At the end of a robot's forearm hangs the housing that carries the tool's drive. Take the wrist pivot's middle as datum. The forearm's end is 136 mm wide there and swings from 5° above level to 110° below, while the housing stays level; a shaft with 60 mm seats joins them. Its head takes four M6 on 76 mm on the near side, and the cap over its nut four M6 on 100 mm on the far side. The tool axis is upright, 220 mm forward. The motor stands at 66 mm below the pivot, with a 95 mm pilot and four M8 on 115 mm. The reducer hangs from 126 mm below, with a 118 mm pilot and sixteen M6 on 145 mm. Under it turns the tool flange, 148 mm across, with a 6 mm gauge hole in its rim, 198 mm below the pivot; at the tool's zero this hole looks back and to the far side, at 45°. A levelling link pulls with up to 4.3 kN on a 35 mm pin, 441 mm forward and 235 mm up; its middle plane is 112 mm to the far side, and the pin is held between 148 and 214 mm. The tool carries 130 kg. Each kilogram costs the shoulder 11 N m. 200 a year; cables pass along it.

Mass counts here and the shape runs in three directions, so it is one sand casting in A356, with cores around deck and fork. At 200 a year the core boxes cost less than joining several pieces.

A deck 60 mm thick separates motor and reducer, and their pilots share one axis. Two ears, 144 mm apart, straddle the forearm with 4 mm on each side. The far ear is long, so only its outer 53 mm is bored to fit the shaft; the rest is relieved.

The link's pin lies high, forward and to one side. A triangular frame, 40 mm thick, runs from the far ear and the deck up to its lug. The middle of the triangle carries little and is left open.

Small machined pads take a cable holder and a conduit bracket. A lug under the deck has a reamed 6 mm hole, in which a gauge pin sets the tool's zero.

CAD program (FreeCAD, mm):

```python
"""Wrist housing."""

import math
import FreeCAD as App
import Part
from FreeCAD import Vector

J4_X = 220
LUG = (441, 235)  # the levelling link's pin, forward of the pivot and above it
ZERO_PIN = 6
DRAFT, STOCK = 1.5, 4
PITCH = {3: 0.5, 4: 0.7, 5: 0.8, 6: 1, 8: 1.25, 10: 1.5, 12: 1.75, 16: 2, 20: 2.5}
TAP_DRILL = {3: 2.5, 4: 3.3, 5: 4.2, 6: 5, 8: 6.8, 10: 8.5, 12: 10.2, 16: 14, 20: 17.5}
DRILL_POINT = 118
LEAD_IN = 0.8
SEAT_PLUS = 0.04  # over the nominal size of the bore that centres the reducer: within G7
RING_GROOVE, RING_ROOM = 2.4, 3.75  # for a 3 mm cord: squeezed 20%, filled 79%
MOTOR_PILOT, MOTOR_PCD, MOTOR_SCREW = 95, 115, 8
MAIN_COLLAR = 60  # 32010
ROD_BORE = 35  # 32007
SHAFT_PCD = 76
CAP_PCD = 100
LUG_IN = -148
LUG_OUT = -214
ELBOW_GAP = 73
EYE_R = 49
WRIST_TOP, WRIST_UNDER, WRIST_EAR, WRIST_EAR_R, WRIST_CHEEK_T = -66, -126, 135, 58, 30
WRIST_DECK = [(100, -156, 8), (225, -156, 8), (302, -66, 30), (302, 86, 28), (100, 86, 8)]
WRIST_CHEEK = [(-38, -22, 12), (80, -124, 50), (175, -124, 12), (175, -72, 12), (110, -52, 60), (24, 38, 12)]
WRIST_FRAME = [(-30, 30, 14), (-30, -30, 14), (80, -124, 50), (238, -124, 20), (458, 218, 14), (420, 272, 14)]
WRIST_WINDOW = [(72, 22, 16), (120, -62, 20), (216, -62, 20), (382, 192, 16)]
WRIST_FRAME_Y, WRIST_FRAME_HALF = -156, 20
J4_CASE_D = 159
J4_SEAT_D = 154
J4_PILOT_D = 118
J4_PCD = 145
J4_SCREWS = 16
J4_ZERO_ANGLE, J4_ZERO_R, J4_ZERO_Z, J4_ZERO_LUG = 225, 97, -198, (24, 30)  # a lug under the deck brings the housing's mastering hole down to the flange's
WRIST_HOLDER = (92, -72)
HOLDER_PITCH = 34
BRACKET_AT = (345, 166)
BRACKET_PITCH, BRACKET_SCREW_H = 22, 26
X, Y, Z = Vector(1, 0, 0), Vector(0, 1, 0), Vector(0, 0, 1)


def along(at, way):
    """A plane at a point, whose normal points that way."""
    x_dir = Y if abs(way.x) > 1e-6 and abs(way.y) < 1e-6 else X
    return App.Placement(Vector(*at), App.Rotation(x_dir, way.cross(x_dir), way, "ZXY"))


def side(y):
    """The side plane at y: its sketches are in x and z, and its normal points to -Y."""
    return along((0, y, 0), Y * -1)


def level(z):
    return along((0, 0, z), Z)


def shifted(plane, u, v, w=0):
    """The same plane, moved in its own frame."""
    return plane * App.Placement(Vector(u, v, w), App.Rotation())


def circle_of(pcd, count, start=0):
    """Points on a pitch circle: so many evenly spaced, from a start."""
    angles = [math.radians(start + 360 * k / count) for k in range(count)]
    return [(pcd / 2 * math.cos(a), pcd / 2 * math.sin(a)) for a in angles]


def corners_of(w, h, r):
    return [(i * w / 2, j * h / 2, r) for i, j in ((-1, -1), (1, -1), (1, 1), (-1, 1))]


def outline(corners, plane):
    """A wire of straight lines through corners (u, v) or (u, v, radius)."""
    points, runs = [Vector(c[0], c[1], 0) for c in corners], []
    for k, corner in enumerate(corners):
        p, radius = points[k], corner[2] if len(corner) > 2 else 0
        run = [p]
        if radius:
            back = (points[k - 1] - p).normalize()
            on = (points[(k + 1) % len(points)] - p).normalize()
            half = back.getAngle(on) / 2
            reach = radius / math.tan(half)
            middle = (back + on).normalize() * (radius / math.sin(half) - radius)
            run = [p + back * reach, p + middle, p + on * reach]
        runs.append([plane.multVec(q) for q in run])
    edges = []
    for run, following in zip(runs, runs[1:] + runs[:1]):
        if len(run) == 3:
            edges.append(Part.Arc(*run).toShape())
        edges.append(Part.LineSegment(run[-1], following[0]).toShape())
    return Part.Wire(edges)


def inset(corners, by):
    """The same outline with every side moved inward."""
    points, moved = [Vector(c[0], c[1], 0) for c in corners], []
    turn = math.copysign(1, sum(a.cross(b).z for a, b in zip(points, points[1:] + points[:1])))
    for k, corner in enumerate(corners):
        a = (points[k] - points[k - 1]).normalize()
        b = (points[(k + 1) % len(points)] - points[k]).normalize()
        p = points[k] + Z.cross(a + b) * (turn * by / (1 + a.dot(b)))
        moved.append((p.x, p.y, max(corner[2] - by * math.copysign(1, turn * a.cross(b).z), 1)))
    return moved


def pad(corners, plane, height, edge=0, draft=DRAFT):
    """A drafted pad that rises from a plane, with its top edge rounded."""
    top = inset(corners, abs(height) * math.tan(math.radians(draft)))
    solid = Part.makeLoft([outline(corners, plane), outline(top, shifted(plane, 0, 0, height))], True, True)
    if edge:
        local = plane.inverse()
        rim = [e for e in solid.Edges if abs(local.multVec(e.CenterOfMass).z - height) < 1e-3]
        solid = solid.makeFillet(edge, rim)
    return solid


def turned(profile, plane):
    """A profile of (radius, height) or (radius, height, fillet), revolved about a plane's normal."""
    face = Part.Face(outline(profile, plane * side(0)))
    return face.revolve(plane.Base, plane.Rotation.multVec(Z), 360)


def boss(at, radius, y0, y1, parting, edge=3):
    """A round cast boss along Y, drafted away from the parting."""
    def rim(y):
        return radius - abs(y - parting) * math.tan(math.radians(DRAFT))
    crest = [(radius, parting)] if y0 < parting < y1 else []
    return turned([(0, y0), (rim(y0), y0, edge), *crest, (rim(y1), y1, edge), (0, y1)], along((at[0], 0, at[1]), Y))


def blend(part, radius, point):
    """Fillets the inside corner that runs past this point."""
    def distance(edge):
        return (edge.valueAt(edge.getParameterByLength(edge.Length / 2)) - point).Length
    return part.makeFillet(radius, [min([e for e in part.Edges if not e.Degenerated], key=distance)])


def rod(d, z0, z1, plane):
    return turned([(0, z0), (d / 2, z0), (d / 2, z1), (0, z1)], plane)


def spot_face(plane, d, above=STOCK + 1):
    """The room over a machined face."""
    return rod(d, 0, above, plane)


def drill(plane, d, depth):
    slope = math.tan(math.radians(90 - DRILL_POINT / 2))
    return turned([(0, 0), (d / 2, 0), (d / 2, -depth), (0, -depth - d / 2 * slope)], plane)


def tap(plane, size, depth):
    slope = math.tan(math.radians(90 - DRILL_POINT / 2))
    r, core, end = size / 2, TAP_DRILL[size] / 2, depth + 3 * PITCH[size]
    return turned([(0, 0), (r, 0), (r, -depth), (core, -depth), (core, -end), (0, -end - core * slope)], plane)


def taps(plane, size, depth, points):
    return [tap(shifted(plane, u, v), size, depth) for u, v in points]


def bore(plane, d, depth):
    """A bore with a lead-in at its mouth."""
    r = d / 2
    return turned([(0, 0), (r + LEAD_IN, 0), (r, -LEAD_IN), (r, -depth), (0, -depth)], plane)


def sealed_bore(plane, d, depth):
    """A bore for a spigot, with a step at its mouth in which the spigot's flange squeezes an O-ring."""
    return [rod(d + 2 * RING_ROOM, -RING_GROOVE, 0, plane), bore(shifted(plane, 0, 0, -RING_GROOVE), d, depth - RING_GROOVE)]


def pivot_face(at, y, way):
    return along((at[0], y, at[1]), Y * way)


HOLDER_SCREWS = [(-HOLDER_PITCH / 2, 0), (HOLDER_PITCH / 2, 0)]
WRIST_FAR = WRIST_FRAME_Y - WRIST_FRAME_HALF - 3
J4_MOTOR_SEAT, J4_CASE_SEAT = along((J4_X, 0, WRIST_TOP), Z), along((J4_X, 0, WRIST_UNDER), Z * -1)
WRIST_HOLDER_SEAT = pivot_face(WRIST_HOLDER, ELBOW_GAP + WRIST_CHEEK_T - 2, 1)
BRACKET_SEAT = pivot_face((BRACKET_AT[0], BRACKET_AT[1] + BRACKET_SCREW_H), WRIST_FRAME_Y + WRIST_FRAME_HALF - 2, 1)
BRACKET_SCREWS = [(-BRACKET_PITCH / 2, 0), (BRACKET_PITCH / 2, 0)]
J4_GREASE = along((J4_X, 84, WRIST_UNDER + 32), Y)
J4_LUG_ROOT = shifted(App.Placement(Vector(J4_X, 0, WRIST_UNDER + 2), App.Rotation(Z, J4_ZERO_ANGLE)), J4_ZERO_R, 0)
J4_LUG_HOLE = J4_LUG_ROOT * along((J4_ZERO_LUG[0] / 2, 0, J4_ZERO_Z - J4_LUG_ROOT.Base.z), X)
J4_CASE_BOLTS = circle_of(J4_PCD, J4_SCREWS, 180 / J4_SCREWS)
EAR_FACE, FAR_FACE = pivot_face((0, 0), WRIST_EAR, 1), pivot_face((0, 0), WRIST_FAR, -1)
LUG_INNER, LUG_OUTER = pivot_face(LUG, LUG_IN, 1), pivot_face(LUG, LUG_OUT, -1)


def wrist_cuts():
    """The room that each machined feature leaves."""
    return [
        # the outer faces of the fork's ears, and the bore through each
        spot_face(EAR_FACE, 2 * WRIST_EAR_R + 4),
        bore(EAR_FACE, MAIN_COLLAR, WRIST_EAR - ELBOW_GAP + 2),
        spot_face(FAR_FACE, 2 * WRIST_EAR_R + 4),
        bore(FAR_FACE, MAIN_COLLAR, 58),
        *taps(EAR_FACE, 6, 18, circle_of(SHAFT_PCD, 4)),
        *taps(FAR_FACE, 6, 15, circle_of(CAP_PCD, 4)),
        # both faces of the lug, and the bore for its pin
        spot_face(LUG_INNER, 2 * EYE_R + 20, above=14),
        spot_face(LUG_OUTER, 2 * EYE_R + 20),
        bore(LUG_OUTER, ROD_BORE, LUG_IN - LUG_OUT + 1),
        spot_face(WRIST_HOLDER_SEAT, 58, above=3), *taps(WRIST_HOLDER_SEAT, 6, 15, HOLDER_SCREWS),
        spot_face(BRACKET_SEAT, 72, above=3), *taps(BRACKET_SEAT, 6, 15, BRACKET_SCREWS),
        spot_face(shifted(J4_GREASE, 0, 10), 42), tap(J4_GREASE, 10, 14), drill(J4_GREASE, 6, 66),
        drill(J4_LUG_HOLE, ZERO_PIN, J4_ZERO_LUG[0] + 2),
        spot_face(J4_MOTOR_SEAT, 144),
        bore(J4_MOTOR_SEAT, MOTOR_PILOT, 6),
        bore(shifted(J4_MOTOR_SEAT, 0, 0, -6), 47, 10),
        *taps(J4_MOTOR_SEAT, MOTOR_SCREW, 20, circle_of(MOTOR_PCD, 4, 45)),
        spot_face(J4_CASE_SEAT, J4_CASE_D + 3),
        *sealed_bore(J4_CASE_SEAT, J4_PILOT_D + SEAT_PLUS, 15),
        rod(40, -46, 0, J4_CASE_SEAT),
        *taps(J4_CASE_SEAT, 6, 16, J4_CASE_BOLTS),
    ]


def wrist_holes():
    """The cored holes, which run on past the wall: through the lug, the seats of J4 and both ears."""
    cored, relief = MAIN_COLLAR / 2 - STOCK, MAIN_COLLAR / 2 + 3
    return [rod(ROD_BORE - 2 * STOCK, -90, 90, pivot_face(LUG, (LUG_IN + LUG_OUT) / 2, 1)),
            turned([(0, -80), (16, -80), (16, STOCK - 15), (J4_PILOT_D / 2 - STOCK, STOCK - 15), (J4_PILOT_D / 2 - STOCK, 24), (0, 24)], J4_CASE_SEAT),
            turned([(0, WRIST_FAR - 40), (cored, WRIST_FAR - 40), (cored, WRIST_FAR + 50), (relief, WRIST_FAR + 56), (relief, 0), (cored, 10), (cored, WRIST_EAR + 40), (0, WRIST_EAR + 40)],
                   along((0, 0, 0), Y))]


def wrist_casting():
    frame_side = side(WRIST_FRAME_Y)
    part = pad(WRIST_FRAME, frame_side, WRIST_FRAME_HALF).fuse(pad(WRIST_FRAME, frame_side, -WRIST_FRAME_HALF)).removeSplitter()
    part = part.cut([pad(WRIST_WINDOW, frame_side, way * (WRIST_FRAME_HALF + 1), draft=-2) for way in (1, -1)])
    part = part.makeFillet(7, [e for e in part.Edges if abs(abs(e.CenterOfMass.y - WRIST_FRAME_Y) - WRIST_FRAME_HALF) < 1e-3])
    deck = level((WRIST_TOP + WRIST_UNDER) / 2)
    part = part.fuse([pad(WRIST_DECK, deck, way * ((WRIST_TOP - WRIST_UNDER) / 2 - 1), 4) for way in (1, -1)])
    part = part.fuse([rod(138, -8, STOCK, J4_MOTOR_SEAT), rod(J4_SEAT_D, -8, STOCK, J4_CASE_SEAT)])
    part = part.fuse(pad(WRIST_CHEEK, side(ELBOW_GAP), -WRIST_CHEEK_T, 8))
    part = part.fuse(boss((0, 0), WRIST_EAR_R, ELBOW_GAP - 1, WRIST_EAR + STOCK, ELBOW_GAP - 1))
    part = part.fuse(boss((0, 0), WRIST_EAR_R, WRIST_FAR - STOCK, -ELBOW_GAP + 1, WRIST_FRAME_Y))
    part = part.fuse(boss(LUG, EYE_R, LUG_OUT - STOCK, WRIST_FRAME_Y + WRIST_FRAME_HALF + 1, WRIST_FRAME_Y)).removeSplitter()
    part = blend(part, 6, Vector(399, WRIST_FRAME_Y - WRIST_FRAME_HALF, 211))
    part = blend(part, 6, Vector(42, ELBOW_GAP + WRIST_CHEEK_T, -38))
    part = part.fuse(pad(corners_of(*J4_ZERO_LUG, 7), J4_LUG_ROOT, J4_ZERO_Z - 10 - J4_LUG_ROOT.Base.z, 3)).removeSplitter()
    part = blend(part, 4, J4_LUG_ROOT.multVec(Vector(J4_ZERO_LUG[0] / 2, 0, -1)))
    return part.cut(wrist_holes())


result = wrist_casting()
for tool in wrist_cuts():
    result = result.cut(tool)

Part.show(result)
```
